When a robot's elbow overruns, one of two lugs on the forearm hits this block, from one side on opening and from the other on folding. It sits on the lower arm in a radial slot, 40.08 wide and 7 deep, centred 229 from the elbow axis. Two M12 threads, 23 deep, lie in the slot's floor, 18 either side of that centre along the radius. Heights count from the slot's floor: the lugs pass between 16 and 45. Each side of the block also needs a bought buffer, 30 across, with an M8 stud 12 long, to take the first touch. The forearm's hub turns within a radius of 185. The drive can push with 7,200 N m. Indoors, some splashing. 300 a year.

A lug swings in at a slant and meets the block's inner end first, 200 mm from the elbow axis, where 7,200 N m is 36 kN across the slot. The slot's sides take the thrust, so the screws need only keep the block from tipping.

I saw it from 40 mm bright C45 flat bar, whose width fits the slot as bought. It is 45 mm high, up to the top of the lugs, and 58 mm long, which keeps its inner end 15 mm off the hub. Two M12 screws go right through it. With the force about 30 mm up and the screws 20 mm from the tipping edge, they see 54 kN together, or some 320 MPa each, which suits class 12.9.

One M8 thread right across the block, 27 mm up, serves both buffers: their two 12 mm studs fit in 40 mm. At that height the buffers clear the slot's edge by 5 mm and face the lugs. Between the cross hole and each screw hole 7 mm of steel remains.

The part in CadQuery (millimetres):

```python
"""Elbow stop block."""

import cadquery as cq

CLEAR = {4: 4.5, 5: 5.5, 6: 6.6, 8: 9, 10: 11, 12: 13.5, 16: 17.5, 20: 22}

BUFFER = (30, 20, 8, 12)  # across, high, thread, its length
STOP_SCREW = 12
STOP_SCREW_X = 18
ELBOW_BLOCK = (58, 40, 45, 27)

size = ELBOW_BLOCK
long, wide, high, buffers = size

stop = (
    cq.Workplane("XY")
    .box(long, wide, high, centered=(True, True, False))
    .faces(">Z")
    .workplane(origin=(0, 0, 0))
    .pushPoints([(s * STOP_SCREW_X, 0) for s in (-1, 1)])
    .hole(CLEAR[STOP_SCREW])
    .faces("<Y")
    .workplane(origin=(0, 0, buffers))
    .hole(BUFFER[2])
)

result = stop
```
